Over the open end of a small drive motor's tube in a robot vacuum goes a cover that keeps dust off a spinning encoder magnet and lets out about 1.3 W of motor heat. With the motor axis as centre and heights from the tube's end face, the tube is 26.8 mm inside and 30 mm outside, with its wall 1.6 mm higher from -29° to 41° (this raised part starts at 13.7 mm radius), the magnet is 16 mm across and ends at 1.2 mm, its 7.5 mm hub ends at 2.4 mm, and a 21 mm dust felt 0.5 mm thick, with a 9 mm hole, must fit above the magnet. Two 2 × 8 mm screws sit in 5 mm columns at 16.1 mm radius, at 51° and 238°; toward 270° a 15.2 mm wide socket box runs out to 23.7 mm, where a circuit board's tongue lies with its top 3.6 mm below the face and must not lift. The yearly need is 200,000.

Heat has to leave while dust stays out, so the cap has a dome with 45 holes of 1.5 mm, about 80 mm² in all. The felt sticks inside the dome behind the outer holes. The holes over the magnet's hub stay uncovered, which is the weak point against dust.

The dome's roof is 1.1 mm thick and its inside is 2.9 mm above the tube's end, so the hub clears it by 0.5 mm. A spigot 26.5 mm across and 1.5 mm deep centres the cap in the tube.

A flat tab closes the socket box. Under it a small bar ends 0.3 mm above the board's tongue and keeps it down without clamping it. The screw ears are 2.2 mm high with counterbored heads. A hook and a prong stand at the edge. It is one ABS injection moulding, since holes, tab and ears then cost no further work.

The part in CadQuery (millimetres):

```python
"""Right cap. The motor axis is at X 0, Y 64, and the tube's end face at Z 52."""

import math
import cadquery as cq

DRAFT = 0.6


def polar(radius, angle, centre=(0, 0)):
    turn = math.radians(angle)
    return centre[0] + radius * math.cos(turn), centre[1] + radius * math.sin(turn)


MOTOR = (0, 64)
CLEAR_D = 2.2
COUNTERBORE_D = 3.6
LEAD_IN = 0.3
TUBE_R = 15
TUBE_TOP = 52
CAP_SCREW_R, CAP_SCREW_ANGLES, COLUMN_D = 16.1, (51, 238), 5
CAP_SCREWS = [polar(CAP_SCREW_R, angle, MOTOR) for angle in CAP_SCREW_ANGLES]
CREST = (-29, 41)
CREST_R = 13.7
BOX_WIDTH = 15.2
BOX_FRONT = 40.3
FLANGE_R, FLANGE_TOP, FLANGE_CUT_R, FLANGE_CUT = 15.7, 53.7, 14.4, (157, 229)
DOME_BASE_R, DOME_R, DOME_TOP, DOME_WALL = 12.5, 11.4, 56, 1.1
VENT_D, VENT_PITCH, VENT_ROWS = 1.5, 2.65, 7
TAB_TOP, TAB_CORNER, PIP, PIP_D, DIMPLE_D = 53.2, 1.5, (0, 45.3), 2.2, 4.6
FINGER = [(8.6, 48.2), (13.3, 49.1), (12.8, 55.5), (8.6, 52)]
CAP_EAR_D, CAP_EAR_TOP, CAP_SCREW_SEAT = 5.4, 54.2, 53.1
CAP_EAR_TAIL = [(10.5, 76), (12.2, 73.2), (14.9, 73.9), (12.5, 77.8)]
HOOK, PRONG, HOOK_WIDTH = [(-1.7, 78.8), (1.4, 83), (5.7, 83.4)], [(7.3, 77.6), (6.7, 79.3), (5.4, 80.4)], 1.2
HOOK_DEPTH = 2.5  # how far hook and prong reach down beside the tube
SPIGOT_R, SPIGOT_WALL, SPIGOT_DEPTH = 13.25, 1.1, 1.5
BOARD_STOP, BOARD_STOP_SIZE, BOARD_STOP_END = (0, 42.9), (8, 1.1), 48.7  # keeps the board's tongue in its slot
FELT_D = 21


def level(z, centre=(0, 0)):
    return cq.Workplane("XY", origin=(centre[0], centre[1], z))


def cone(bottom_r, top_r, bottom, top, centre):
    return cq.Solid.makeCone(bottom_r, top_r, top - bottom, cq.Vector(centre[0], centre[1], bottom), cq.Vector(0, 0, 1))


def sector(inner, outer, angles, height):
    """A part of a ring."""
    start, end = angles
    middle = (start + end) / 2
    return (
        level(TUBE_TOP, MOTOR)
        .moveTo(*polar(outer, start))
        .threePointArc(polar(outer, middle), polar(outer, end))
        .lineTo(*polar(inner, end))
        .threePointArc(polar(inner, middle), polar(inner, start))
        .close()
        .extrude(height)
    )


def arc_slot(points, width, height):
    """A slot along the arc through three points, with round ends."""
    arc = cq.Edge.makeThreePointArc(*(cq.Vector(x, y, 0) for x, y in points))
    centre, reach = arc.arcCenter(), width / 2 / arc.radius()
    first, middle, last = (cq.Vector(x, y, 0) for x, y in points)
    outer = [centre + (p - centre) * (1 + reach) for p in (first, middle, last)]
    inner = [centre + (p - centre) * (1 - reach) for p in (first, middle, last)]
    return (
        level(TUBE_TOP)
        .moveTo(outer[0].x, outer[0].y)
        .threePointArc(outer[1], outer[2])
        .threePointArc(last + arc.tangentAt(1) * (width / 2), inner[2])
        .threePointArc(inner[1], inner[0])
        .threePointArc(first - arc.tangentAt(0) * (width / 2), outer[0])
        .close()
        .extrude(height)
    )


def make_dome_room():
    """The room inside the cap's dome, where the magnet turns."""
    return cone(SPIGOT_R - SPIGOT_WALL - 0.5, FELT_D / 2 + 0.1, TUBE_TOP, DOME_TOP - DOME_WALL, MOTOR)


def make_plain_cap():
    """The cap without its hook and prong: flange, perforated dome, tab over the socket box, wire finger and screw ears."""
    flange_height = FLANGE_TOP - TUBE_TOP
    flange = (
        level(TUBE_TOP, MOTOR)
        .circle(FLANGE_R)
        .extrude(flange_height)
        .cut(sector(FLANGE_CUT_R, FLANGE_R + 1, FLANGE_CUT, flange_height))
        .cut(sector(CREST_R - 0.15, FLANGE_R + 1, (CREST[0] - 0.6, CREST[1] + 0.6), flange_height))
    )

    tab = (
        level(TUBE_TOP, (0, BOX_FRONT))
        .box(BOX_WIDTH, TUBE_R, TAB_TOP - TUBE_TOP, centered=(True, False, False))
        .edges("|Z and <Y")
        .fillet(TAB_CORNER)
    )
    finger = (
        level(TUBE_TOP)
        .polyline(FINGER)
        .close()
        .extrude(TAB_TOP - TUBE_TOP)
        .edges("|Z")
        .edges(cq.selectors.NearestToPointSelector((*FINGER[0], (TUBE_TOP + TAB_TOP) / 2)))
        .fillet(TAB_CORNER)
    )
    cap = (
        flange.union(tab)
        .union(finger)
        .cut(cone(DIMPLE_D / 2 - 0.6, DIMPLE_D / 2, TAB_TOP - 0.25, TAB_TOP, PIP))
        .union(level(TAB_TOP, PIP).circle(PIP_D / 2).extrude(0.25, both=True))
        .cut(level(TAB_TOP, PIP).circle(PIP_D / 4).extrude(0.5))
    )

    ear_height = CAP_EAR_TOP - TUBE_TOP
    ears = (
        level(TUBE_TOP)
        .pushPoints(CAP_SCREWS)
        .circle(CAP_EAR_D / 2)
        .extrude(ear_height)
        .union(level(TUBE_TOP).polyline(CAP_EAR_TAIL).close().extrude(ear_height))
        .cut(sector(CREST_R - 0.15, TUBE_R + 0.15, (CREST[0], CREST[1] + 0.6), ear_height))
    )

    spigot = (
        level(TUBE_TOP, MOTOR)
        .circle(SPIGOT_R)
        .circle(SPIGOT_R - SPIGOT_WALL)
        .extrude(-SPIGOT_DEPTH)
        .faces("<Z")
        .edges(cq.selectors.RadiusNthSelector(-1))
        .chamfer(LEAD_IN)
    )
    board_stop = level(TUBE_TOP, BOARD_STOP).rect(*BOARD_STOP_SIZE).extrude(BOARD_STOP_END - TUBE_TOP, taper=DRAFT)

    rows = [(i - (VENT_ROWS - 1) / 2) * VENT_PITCH for i in range(VENT_ROWS)]
    vents = (
        level(DOME_TOP, MOTOR)
        .transformed(rotate=(0, 0, 45))
        .pushPoints([(x, y) for x in rows for y in rows if math.hypot(x, y) < FELT_D / 2])
        .circle(VENT_D / 2)
        .extrude(FLANGE_TOP - DOME_TOP)
    )

    return (
        cap.union(ears)
        .union(cone(DOME_BASE_R, DOME_R, FLANGE_TOP, DOME_TOP, MOTOR))
        .union(spigot)
        .union(board_stop)
        .cut(make_dome_room())
        .cut(vents)
        .cut(level(CAP_EAR_TOP).pushPoints(CAP_SCREWS).circle(COUNTERBORE_D / 2).extrude(CAP_SCREW_SEAT - CAP_EAR_TOP))
        .cut(level(CAP_EAR_TOP).pushPoints(CAP_SCREWS).circle(CLEAR_D / 2).extrude(TUBE_TOP - CAP_EAR_TOP))
    )


cap = make_plain_cap()
for points in (HOOK, PRONG):
    clip = arc_slot(points, HOOK_WIDTH, -HOOK_DEPTH)
    for spot, radius in ((MOTOR, TUBE_R), (CAP_SCREWS[0], COLUMN_D / 2)):
        clip = clip.cut(level(TUBE_TOP, spot).circle(radius + LEAD_IN).extrude(-HOOK_DEPTH))
    cap = cap.union(arc_slot(points, HOOK_WIDTH, FLANGE_TOP - TUBE_TOP)).union(clip)

result = cap
```
